The control electronics of a powered bed hang under its wooden deck in a flat box. Design the cover, 20,000 a year. The datum is the rim where it meets the base, at the centre of the board.

- The board is 140 × 80 mm, its component face 9.6 mm above the rim plane. Relays stand up to 16 mm above it, all on one side of a line 20 mm off centre.
- Beyond that line, 31 mm off centre, is a row of eight cable sockets at 13 mm pitch. Each needs an opening of 10 × 15 mm for its plug. A push button and a lamp, 5 mm across, stand 56.5 mm either side of the middle in the same row.
- Base and cover share two 4.2 mm screws into the deck, 82 mm either side of the centre.
- It may stand up to 50 mm high.
- The circuit runs at 29 V and up to 6 A, so the cover must not feed a fire.

A flame-retardant grade of ABS, injection moulded, suits both the fire risk and 20,000 a year. The wall is 2 mm throughout.

The relays and the plugs want different heights, so the cover has two levels. Over the relays it is 30 mm high, which leaves 18 mm above the board. Along the sockets it drops to a shelf 16.5 mm high, so that plugs, button and lamp come out through the top and can be reached.

As drawn, the step between the levels misses the relays' line. Its outer face is 20 mm off centre, so the inner face is at 18 mm and leans in to 17.6 mm at the relays' tops: a relay set right up to the line would hit the wall. The step must move out by 3 mm, `SHELF_Y` to -23, which leaves 0.6 mm beside the relays' tops. Its foot then stands at the windows' edge, still half a millimetre from the plugs, and the windows must be cut up through the 1 mm fillet there.

The eight windows are 11 × 16 mm, half a millimetre free all round, and the bars between them are 2 mm, the same as the wall. Button and lamp get 6 mm holes. All openings face the way the mould opens and shut off on its core, so it needs no slides. The sides lean 1.5° for release.

The body is 150 × 90 mm, which clears the board by nearly 3 mm. Two ears with 4.5 mm holes let the same screws hold cover, base and deck.

The model, in FreeCAD:

```python
"""Box cover."""

import math

import FreeCAD as App
import Part
from FreeCAD import Vector

BOX_L = 150
BOX_W = 90
BOX_H = 32
BOX_WALL = 2
BOX_SCREW = 82
EAR_W = 16
SHELF_Y, SHELF_H, WINDOW = -20, 18.5, (11, 16)  # sockets, button and lamp stand out through a low shelf of the cover
PLUG_PITCH = 13
PLUG_Y = -31
BUTTON_X = 56.5
SCREW_HOLE = 4.5
PLUGS, BUTTON, LAMP = [((i - 3.5) * PLUG_PITCH, PLUG_Y) for i in range(8)], (-BUTTON_X, PLUG_Y), (BUTTON_X, PLUG_Y)


def rounded_box(length, width, height, radius, x=0, y=0, z=0):
    box = Part.makeBox(length, width, height, Vector(x - length / 2, y - width / 2, z))
    upright = [edge for edge in box.Edges if edge.BoundBox.ZLength > height / 2]
    return box.makeFillet(radius, upright)


def tapered_box(length, width, height, radius, taper):
    """Rounded box that narrows upwards, with conical corners."""
    x, y = length / 2, width / 2
    cx, cy = x - radius, y - radius
    shrink = height * math.tan(math.radians(taper))
    lengthwise = Part.Face(Part.makePolygon([
        Vector(-cx, -y, 0),
        Vector(-cx, y, 0),
        Vector(-cx, y - shrink, height),
        Vector(-cx, -y + shrink, height),
        Vector(-cx, -y, 0),
    ])).extrude(Vector(2 * cx, 0, 0))
    crosswise = Part.Face(Part.makePolygon([
        Vector(-x, -cy, 0),
        Vector(x, -cy, 0),
        Vector(x - shrink, -cy, height),
        Vector(-x + shrink, -cy, height),
        Vector(-x, -cy, 0),
    ])).extrude(Vector(0, 2 * cy, 0))
    corners = []
    for px, py, turn in [(cx, cy, 0), (-cx, cy, 90), (-cx, -cy, 180), (cx, -cy, 270)]:
        centre = Vector(px, py, 0)
        corner = Part.makeCone(radius, radius - shrink, height, centre, Vector(0, 0, 1), 90)
        corner.rotate(centre, Vector(0, 0, 1), turn)
        corners.append(corner)
    return lengthwise.multiFuse([crosswise] + corners).removeSplitter()


def eared(length, width, screw, thickness):
    r = EAR_W / 2
    outline = Part.Wire([
        Part.LineSegment(Vector(-screw, -r, 0), Vector(screw, -r, 0)).toShape(),
        Part.Arc(Vector(screw, -r, 0), Vector(screw + r, 0, 0), Vector(screw, r, 0)).toShape(),
        Part.LineSegment(Vector(screw, r, 0), Vector(-screw, r, 0)).toShape(),
        Part.Arc(Vector(-screw, r, 0), Vector(-screw - r, 0, 0), Vector(-screw, -r, 0)).toShape(),
    ])
    ears = Part.Face(outline).extrude(Vector(0, 0, thickness))
    holes = [Part.makeCylinder(SCREW_HOLE / 2, thickness, Vector(x, 0, 0)) for x in (-screw, screw)]
    return rounded_box(length, width, thickness, 5).fuse(ears).cut(holes).removeSplitter()


def cover_body(inset):
    """Tall over the relays and low along the sockets; the room inside is inset by the wall."""
    y, z = SHELF_Y + inset, SHELF_H - BOX_WALL - inset
    step = Part.Face(Part.makePolygon([
        Vector(-BOX_L, y, z),
        Vector(-BOX_L, y + 1, z + BOX_H),
        Vector(-BOX_L, y - BOX_W, z + BOX_H),
        Vector(-BOX_L, y - BOX_W, z),
        Vector(-BOX_L, y, z),
    ])).extrude(Vector(2 * BOX_L, 0, 0))
    foot = [
        edge for edge in step.Edges
        if abs(edge.CenterOfMass.y - y) < 1e-4 and abs(edge.CenterOfMass.z - z) < 1e-4
    ]
    step = step.makeFillet(1 + inset, foot)

    body = tapered_box(BOX_L - 2 * inset, BOX_W - 2 * inset, BOX_H - BOX_WALL - inset, 5 - inset, 1.5)
    body = body.cut(step).removeSplitter()
    # level edges around the top and the shelf, but not those at the foot of the step
    rims = [
        edge for edge in body.Edges
        if edge.BoundBox.ZLength < 0.01
        and edge.CenterOfMass.z > 1
        and (edge.CenterOfMass.y < SHELF_Y - 2 or edge.CenterOfMass.z > SHELF_H)
    ]
    return body.makeFillet(3 - inset, rims)


shelf = SHELF_H - 2 * BOX_WALL
windows = [rounded_box(*WINDOW, BOX_WALL, 1, x, y, shelf) for x, y in PLUGS]
rounds = [Part.makeCylinder(3, BOX_WALL, Vector(x, y, shelf)) for x, y in (BUTTON, LAMP)]

result = (
    eared(BOX_L, BOX_W, BOX_SCREW, BOX_WALL)
    .fuse(cover_body(0))
    .removeSplitter()
    .cut(cover_body(BOX_WALL))
    .cut(windows + rounds)
    .removeSplitter()
)
Part.show(result)
```
